- Holds the rear bearings of two linear servos side by side in the palm of a robot hand, and passes their thrust to the frame.
- Datum: midway between the bearing centres; x across, y up, z forward.
- Bearings: outer rings 12 mm in diameter and 3 mm wide, at x ±7.09. A 5.2 mm stub rocks in each and stands 2 mm out behind the ring.
- Frame: a pocket 6.12 mm long, its floor at y −7.2. Its rear wall, 1.5 mm high, can take thrust. Two 2.2 mm holes come up through the floor at x ±14.69, 3 mm in front of that wall; M2 screws reach 4.1 mm above the floor.
- Front plate that keeps the rings in: M1.6 threads at (±14.69, 2.2) and (0, ±3.8).
- Load: 230 N on one bearing and 215 N on the other, backward or forward, from 10 N at the tips of straight fingers.
- 1,000 a year, dry indoor use.

Both rings must sit true to each other and to the rear wall, so I mill one bar from 7075-T6 and bore both seats in it. It is 6 mm thick, which leaves 0.12 mm in the pocket: it drops in and is screwed down against the rear wall.

Each seat is 12 mm across and 3 mm deep, so the ring ends flush with the front. Behind it a 10 mm hole lets the stub rock and leaves a shoulder 1 mm wide. The ring's corner is rounded by 0.3 mm, so that shoulder carries the 230 N over about 23 mm², at about 10 MPa. A 0.4 mm chamfer leads the ring in.

The bar is 33.2 mm wide and 14.4 mm high, with 1.2 mm of metal above and below the seats. Two M2 threads, 5.2 mm deep, enter from below for the frame's screws. Four 1.8 mm holes run through from the back, so the front plate's screws have their heads behind.

The model, in CadQuery:

```python
"""Bearing bar. Holds the rear bearings of two finger servos. Along z, which is the hand's X, toward the fingertips, from midway between their centres."""

import cadquery as cq

SEAT_LEAD = 0.4
TAP_DRILL = {1.6: 1.25, 2: 1.6, 3: 2.5}
CLEAR = {1.6: 1.8, 2: 2.2, 2.2: 2.4, 3: 3.4}
RING_D = 12
RING_W = 3
SEAT_HOLE = 10
MOUNT_T, MOUNT_HALF, MOUNT_R = 6, 9.5, 7.2
MOUNT_SCREW = 7.6
MOUNT_TAP = 5.2
MOUNT_DRILL = 6.2
KEEPER_SCREW_Z = 2.2
MIDDLE_SCREW_Z = 3.8
REAR_HALF = 7.09

half = REAR_HALF + MOUNT_HALF
mount_screws = [side * (REAR_HALF + MOUNT_SCREW) for side in (1, -1)]
# A screw at each end, and two between the bar's bearings.
keeper_holes = [(y, KEEPER_SCREW_Z) for y in mount_screws] + [(0, MIDDLE_SCREW_Z), (0, -MIDDLE_SCREW_Z)]

face, seats = RING_W / 2, [(-REAR_HALF, 0), (REAR_HALF, 0)]
feet = [(y, face - MOUNT_T / 2) for y in mount_screws]

mount = (
    cq.Workplane("XY", origin=(0, 0, face))
    .rect(2 * half, 2 * MOUNT_R)
    .extrude(-MOUNT_T)
    .edges("|Z")
    .edges(">Y")
    .fillet(4.5)
)
mount = (
    mount.copyWorkplane(cq.Workplane("XY", origin=(0, 0, face)))
    .pushPoints(seats)
    .cboreHole(SEAT_HOLE, RING_D, RING_W)
    .faces(">Z")
    .edges("%CIRCLE")
    .edges(cq.selectors.RadiusNthSelector(-1))
    .chamfer(SEAT_LEAD)
)
mount = (
    mount.copyWorkplane(cq.Workplane("XY", origin=(0, 0, face)))
    .pushPoints(keeper_holes)
    .hole(CLEAR[1.6])
)
mount = (
    mount.copyWorkplane(cq.Workplane("XZ", origin=(0, -MOUNT_R, 0)))
    .pushPoints(feet)
    .hole(2, MOUNT_TAP)
    .copyWorkplane(cq.Workplane("XZ", origin=(0, -MOUNT_R, 0)))
    .pushPoints(feet)
    .hole(TAP_DRILL[2], MOUNT_DRILL)
)

result = mount
```
